A loose pillow on a massage bed has a sewn cover that must come off for cleaning. Your piece closes the cover underneath.

The cover's body leaves an opening of 325 × 170 mm with R20 corners, and your piece is sewn in all round. The foam inside is about 382 mm long, 244 wide and soft enough to fold. It has to come out through your piece and go back in without unpicking a seam. The client's face and hands must not meet anything hard, and the pillow should lie flat on the mattress. It is wiped with oil and disinfectant like the rest of the cover. 150 a year.

The way out for the foam is a zip, placed here because the underside never touches the client. The piece is a flat panel of the same 1.5 mm PU leather cloth as the rest of the cover, so it wipes clean in the same way.

Its sewn outline is the opening itself, 325 × 170 mm with R20 corners; the seam allowance is added when it is cut. A slot of 295 × 6 mm runs lengthwise through the middle for a nylon coil zip. It is nearly as long as the panel, so the folded foam passes. The 15 mm left at each end keeps the zip's ends out of the outer seam, where several layers would make a hard lump.

The panel stays flat and needs no shaping. Outline and slot are cut in one step.

CAD program (build123d, mm):

```python
"""Pillow base."""

import math
from collections import namedtuple
from functools import cache
from build123d import *

SHEET = 2  # all white panels
HIDE, DECK_T = 1.5, 18  # leather and plywood
PAD_H, PAD_EDGE, PAD_HEM, PAD_WRAP = 143, 26, 12, 32
STITCH_W = 4
STITCH_DEEP = 0.5
BOLSTER_SEAM = 13
ZIP_W = 6
ZIP_SHORT = 15
MATTRESS = ((328, -782, 125), (352, -300, 2000), (352, 700, 160), (203, 820, 40), (203, 1134, 85))  # corners of one side, with their radii
FACE_Y, FACE_R, FACE_RIM, FACE_DEEP = 965, 62, 125, 40
SHELF_W = 466
SHELF_L = 280
SHELF_R = 125
SHELF_H = 112
SHELF_EDGE = 50
PILLOW_W = 385
PILLOW_L = 250
PILLOW_H = 56
PILLOW_DIP = 10
PILLOW_CROWN = 12
BOLSTER_L = 570
BOLSTER_W = 190
BOLSTER_H = 136
BOLSTER_LEAN = 24
HOLLOW_X, HOLLOW_R, HOLLOW_DEEP = 120, 68, 36
UP = (0, 0, 1)


def frame(origin, z, x=None):
    return Plane(origin=origin, z_dir=z, x_dir=x).location


def pilot(hole):
    """Diameter and full-diameter depth of the drill that opens a hole."""
    if hole.tap:
        return round(hole.d - hole.pitch + 0.001, 2 if hole.d < 4 else 1), hole.depth + (0 if hole.through else 2 * hole.pitch)
    if hole.ream:
        return round(hole.d - 0.2, 1), hole.depth + (0 if hole.through else 1)
    return hole.d, hole.depth


def outline(corners, plane=Plane.XY):
    """A closed outline through corners (x, y) or (x, y, radius)."""
    turn = sum(a[0] * b[1] - a[1] * b[0] for a, b in zip(corners, [*corners[1:], corners[0]]))
    corners = list(corners if turn > 0 else corners[::-1])
    with BuildSketch(plane) as sketch:
        Polygon(*[c[:2] for c in corners], align=None)
        for x, y, *radius in corners:
            if radius and radius[0]:
                fillet(sketch.vertices().sort_by_distance((x, y, 0))[0], radius[0])
    return sketch.sketch


def both_sides(corners):
    return [*corners, *[(-c[0], *c[1:]) for c in reversed(corners)]]


def inset(corners, by):
    """The corners of an outline that runs counter-clockwise, moved inward."""
    moved = []
    for before, corner, after in zip([corners[-1], *corners], corners, [*corners[1:], corners[0]]):
        a, b = (Vector(*corner[:2]) - Vector(*before[:2])).normalized(), (Vector(*after[:2]) - Vector(*corner[:2])).normalized()
        point = Vector(*corner[:2]) + Vector(-a.Y - b.Y, a.X + b.X) * (by / (1 + a.dot(b)))
        moved.append((point.X, point.Y, *[r and r - by * math.copysign(1, a.cross(b).Z) for r in corner[2:]]))
    return moved


def drills(holes):
    """What the drills, taps and countersinks take away."""
    cuts = []
    for hole in holes:
        d, depth = pilot(hole)
        wall = [(hole.d / 2, -1)]
        if hole.sink:
            wall = [(hole.sink / 2, -1), (hole.sink / 2, 0), (hole.d / 2, (hole.sink - hole.d) / 2)]
        if hole.bore:
            wall = [(hole.bore[0] / 2, -1), (hole.bore[0] / 2, hole.bore[1]), (hole.d / 2, hole.bore[1])]
        if hole.through:
            wall += [(hole.d / 2, depth + 0.6), (0, depth + 0.6)]
        else:
            wall += [(hole.d / 2, hole.depth), (d / 2, hole.depth)][:2 * (hole.tap or hole.ream)] + [(d / 2, depth), (0, depth + 0.3 * d)]
        profile = Face(Wire.make_polygon([(r, 0, z) for r, z in [(0, -1), *wall]]))
        cuts.append(Solid.revolve(profile, 360, Axis.Z).moved(frame(hole.at, hole.along)))
    return cuts


def make_plate(shape, thickness, holes=()):
    with BuildPart() as piece:
        extrude(shape, thickness, dir=UP)
        if holes:
            add(drills(holes), mode=Mode.SUBTRACT)
    return piece.part


Cut = namedtuple("Cut", "x y w h r", defaults=(None, 0))


def cut_outs(cuts, plane=Plane.XY):
    with BuildSketch(plane) as sketch:
        for cut in cuts:
            with Locations((cut.x, cut.y)):
                Circle(cut.w / 2) if cut.h is None else RectangleRounded(cut.w, cut.h, cut.r or 0.5)
    return sketch.sketch


def panel(corners, cuts, thickness=SHEET, holes=()):
    with BuildSketch() as flat:
        add(outline(corners))
        if cuts:
            add(cut_outs(cuts), mode=Mode.SUBTRACT)
    return flat.sketch, thickness, list(holes)


def oblong(x0, x1, y0, y1, r):
    return [(x0, y0, r), (x1, y0, r), (x1, y1, r), (x0, y1, r)]


def furrow(corners, plane, skin):
    """What a sewn seam draws in, all round an outline."""
    with BuildPart() as seam:
        extrude(outline(inset(corners, -3), plane), STITCH_W, both=True)
        loft([outline(inset(corners, skin + STITCH_DEEP * (1 - 2 * abs(k))), plane.offset(k * STITCH_W)) for k in (-1, 0, 1)], ruled=True, mode=Mode.SUBTRACT)
    return seam.part


def pad_form(corners, high, edge, skin):
    """A rounded pad, less a skin all round."""
    with BuildPart() as pad:
        extrude(outline(inset(corners, skin + 1e-3), Plane.XY.offset(skin)), high - 2 * skin)
        fillet(pad.edges().group_by(Axis.Z)[-1], edge - skin)
        fillet(pad.edges().group_by(Axis.Z)[0], PAD_HEM - skin)
        add(furrow(corners, Plane.XY.offset(high - edge - STITCH_W), skin), mode=Mode.SUBTRACT)  # between the top and the border
    return pad.part


@cache
def mattress_form(skin=0):
    lip = PAD_H - skin
    with BuildPart() as pad:
        add(pad_form(both_sides(MATTRESS), PAD_H, PAD_EDGE, skin))
        with BuildSketch(Plane.XZ.offset(-FACE_Y)):  # the face opening, with its hollow for the brow and cheeks
            with BuildLine():
                ThreePointArc((FACE_R + skin, lip - FACE_DEEP), (FACE_R + 22, lip - 16), (FACE_RIM - 12, lip - 9))
                Polyline((FACE_RIM - 12, lip - 9), (FACE_RIM, lip), (FACE_RIM, PAD_H + 1), (0, PAD_H + 1), (0, -1), (FACE_R + skin, -1), (FACE_R + skin, lip - FACE_DEEP))
            make_face()
        revolve(axis=Axis((0, FACE_Y, 0), UP), mode=Mode.SUBTRACT)
    return pad.part


SHELF = oblong(-SHELF_W / 2, SHELF_W / 2, -SHELF_L / 2, SHELF_L / 2, SHELF_R)


@cache
def shelf_form(skin=0):
    return pad_form(SHELF, SHELF_H, SHELF_EDGE, skin)


@cache
def pillow_form(skin=0):
    half, sections = PILLOW_L / 2, []
    for x, high in ((skin - PILLOW_W / 2, PILLOW_H), (0, PILLOW_H + PILLOW_CROWN), (PILLOW_W / 2 - skin, PILLOW_H)):  # two lobes with a dip between them
        lobe = [(half - 16, 0, 18), (half + 5, 0.45 * high, 20), (half - 42, high + 5, 70)]
        sections.append(outline(inset([*lobe, (0, high - PILLOW_DIP, 60), *[(-y, z, r) for y, z, r in lobe[::-1]]], skin + 1e-3), Plane.YZ.offset(x)))
    with BuildPart() as pad:
        loft(sections)
        fillet([*pad.faces().sort_by(Axis.X)[0].edges(), *pad.faces().sort_by(Axis.X)[-1].edges()], 7 - skin)
    return pad.part


@cache
def bolster_form(skin=0):
    half = BOLSTER_W / 2
    section = both_sides([(half + 2, 0, PAD_HEM), (half - BOLSTER_LEAN, BOLSTER_H, half - BOLSTER_LEAN + 10)])
    with BuildPart() as pad:
        extrude(outline(inset(section, skin + 1e-3), Plane.YZ), BOLSTER_L / 2 - skin, both=True)
        fillet(pad.faces().filter_by(Axis.X).edges(), 8 - skin)
        with Locations(*[frame((x, 0, BOLSTER_H - HOLLOW_DEEP + HOLLOW_R), (0, 1, 0)) for x in (-HOLLOW_X, HOLLOW_X)]):
            Cylinder(HOLLOW_R + skin, 2 * BOLSTER_W, mode=Mode.SUBTRACT)
        add([furrow(section, Plane.YZ.offset(side * (BOLSTER_L / 2 - BOLSTER_SEAM)), skin) for side in (-1, 1)], mode=Mode.SUBTRACT)  # round each end
    return pad.part


PADS = {"Mattress": (mattress_form, inset(both_sides(MATTRESS), PAD_WRAP), DECK_T), "Shelf": (shelf_form, inset(SHELF, PAD_WRAP), DECK_T),
        "Pillow": (pillow_form, oblong(30 - PILLOW_W / 2, PILLOW_W / 2 - 30, 40 - PILLOW_L / 2, PILLOW_L / 2 - 40, 20), 0),
        "Bolster": (bolster_form, oblong(30 - BOLSTER_L / 2, BOLSTER_L / 2 - 30, 30 - BOLSTER_W / 2, BOLSTER_W / 2 - 30, 20), 0)}


def zip_length(name):
    return 2 * (PADS[name][1][1][0] - ZIP_SHORT)


def cushion_base(name):
    return panel(PADS[name][1], [Cut(0, 0, zip_length(name), ZIP_W, 1)], HIDE)


result = make_plate(*cushion_base('Pillow'))
```
